When the robot has no power, staff unlock its cargo lid with a key and lift it by hand at the tail. Design what their fingers pull on.

Take the lid's lower edge, at the middle of the tail, as datum. The lid's outer face there is 3 mm ASA, bowed to R1500 in plan and leaning inward 3° from vertical. It stays straight up to 40 mm above the edge, where the shoulder begins. Fingers come from below.

The hinge is about 570 mm away. The drive's clutch resists with 16 N m and the lid's weight with 6.6 N m, so the pull is 40 N upward. The lid's skin must not be pierced, because rain runs down it. We need 100 a year, and they live outdoors.

The pull is small, but the seat is curved and leaning, and no screw may pass through the skin. So the grip is bonded, and its back copies the lid's face with 0.1 mm left for adhesive. Sintered PA12 gives that back without a tool, which suits 100 a year.

The foot is 90 mm wide, enough for four fingers, and 20 mm high, from 5 to 25 mm above the lid's edge. Its bond of 1,800 mm² sees 40 / 1,800 = 0.02 MPa in shear. The pull acts up to 11 mm out from the lid's face, so it also tugs the foot's lower edge off the lid with 40 × 11 / (90 × 20² / 6) = 0.07 MPa. Both are small for a structural adhesive.

A lip stands 8 mm out from the foot, with its underside 12 mm above the foot's lower end, so fingertips hook under it. At its root it is about 7 mm thick: 40 N at its tip gives 40 × 8 / 820 mm³ = 0.4 MPa. The top slopes outward and sheds rain, and the lip's edges are rounded for the hand.

The model, in CadQuery:

```python
"""Lid grip, placed as on the robot: x = 0 is the middle, +y points out at the tail, and z counts up from the ground.
The lid's lower edge at the middle of the tail lies at y = 463.7, z = 531."""

import math
import cadquery as cq

TAIL_Y = 464
TAIL_R = 1500
LEAN = 3  # degrees by which the lid leans in above BELT_Z
BELT_Z = 526
GRIP_HALF, GRIP_Z, GRIP_REACH = 45, (536, 556), 10
GLUE = 0.1


def skin(inset=0.0, lean=0):
    """The bowed tail of the outer body from BELT_Z up, leaning in as a cone."""
    tail, height = TAIL_R - inset, 40
    return cq.Workplane(obj=cq.Solid.makeCone(
        tail,
        tail - height * math.tan(math.radians(lean)),
        height,
        pnt=cq.Vector(0, TAIL_Y - TAIL_R, BELT_Z),
    ))


low, high = GRIP_Z
grip = (
    cq.Workplane("YZ")
    .workplane(offset=-GRIP_HALF)
    .polyline([
        (TAIL_Y - 9, low),
        (TAIL_Y + 2, low),
        (TAIL_Y + 2, high - 8),
        (TAIL_Y + GRIP_REACH, high - 8),
        (TAIL_Y + GRIP_REACH, high - 3),
        (TAIL_Y, high),
        (TAIL_Y - 9, high),
    ])
    .close()
    .extrude(2 * GRIP_HALF)
)
for y, z, radius in [
    (TAIL_Y + 2, high - 8, 3),
    (TAIL_Y + GRIP_REACH, high - 8, 1.5),
    (TAIL_Y + GRIP_REACH, high - 3, 2),
]:
    grip = grip.edges(cq.selectors.NearestToPointSelector((0, y, z))).fillet(radius)

result = grip.cut(skin(-GLUE, LEAN))
```
